- Joins two cross axles end to end in the strut of a toy robot's nose.
- The axles' ends stand 0.2 mm apart: 4.7 mm over the tips, 1.8 mm arms, both crosses in line.
- The pieces the axles come from have shoulders 16.1 mm apart, with the axles' ends midway between them.
- Neighbouring bricks may begin 4 mm from the strut's axis.
- A 50 N push can come along the strut. Twisting is by hand only.
- It is pushed together and pulled apart by children, many times.
- 200,000 a year, indoors.

This is a tube with a cross-shaped hole right through, moulded in ABS. At 15.8 mm it nearly fills the space between the shoulders, so it holds each axle over 7.8 mm. A push along the strut closes the 0.2 mm between the axle ends first, so they take it. If an axle slips in its own piece, the shoulders bear on the tube's wall, which has plenty in hand: 50 N over 24 mm² is 2 MPa.

The outside is eight-sided, 6.8 mm across flats and 7.4 mm over the corners, which stays inside the 4 mm limit. Flats face the four tips of the cross and leave 1 mm of wall there.

The hole is 0.1 mm larger than the axle, with two 0.8 mm ribs that pinch one pair of tips by 0.03 mm. That holds by friction and still lets a child pull it apart. The mould parts along the axis, and a slide from each end forms half of the hole.

The part in CadQuery (millimetres):

```python
"""Joiner."""

import math
import cadquery as cq

M = 8  # one module
AXLE_D, AXLE_ARM = 4.7, 1.8
AXLE_PLAY, RIB_W = 0.1, 0.8  # a cross hole clears its axle all round, but for two ribs
GRIP = 0.03  # of those ribs on one pair of tips: they spring the ring oval, so that a hole slides at 3 to 10 N, with under 10 MPa in its wall
END_GAP = 0.1  # each brick is this much short of its module
FACET_AF = 6.8  # eight-sided socket


def cross(play=AXLE_PLAY, grips=True):
    """Section of a cross hole with its two gripping ribs; with no play and no grip, of an axle."""
    section = (
        cq.Workplane("XY")
        .rect(M, AXLE_ARM + play)
        .extrude(M, both=True)
        .union(cq.Workplane("XY").rect(AXLE_ARM + play, M).extrude(M, both=True))
        .intersect(cq.Workplane("XY").circle((AXLE_D + play) / 2).extrude(M, both=True))
    )
    if grips:
        ribs = (
            cq.Workplane("XY")
            .rect(RIB_W, M)
            .extrude(M, both=True)
            .cut(cq.Workplane("XY").circle((AXLE_D - GRIP) / 2).extrude(M, both=True))
        )
        section = section.cut(ribs)
    return section


def make_joiner():
    return (
        cq.Workplane("XY")
        .box(FACET_AF, FACET_AF, 2 * (M - END_GAP))
        .edges("|Z")
        .chamfer(FACET_AF / (2 + math.sqrt(2)))
        .cut(cross())
    )


result = make_joiner()
```
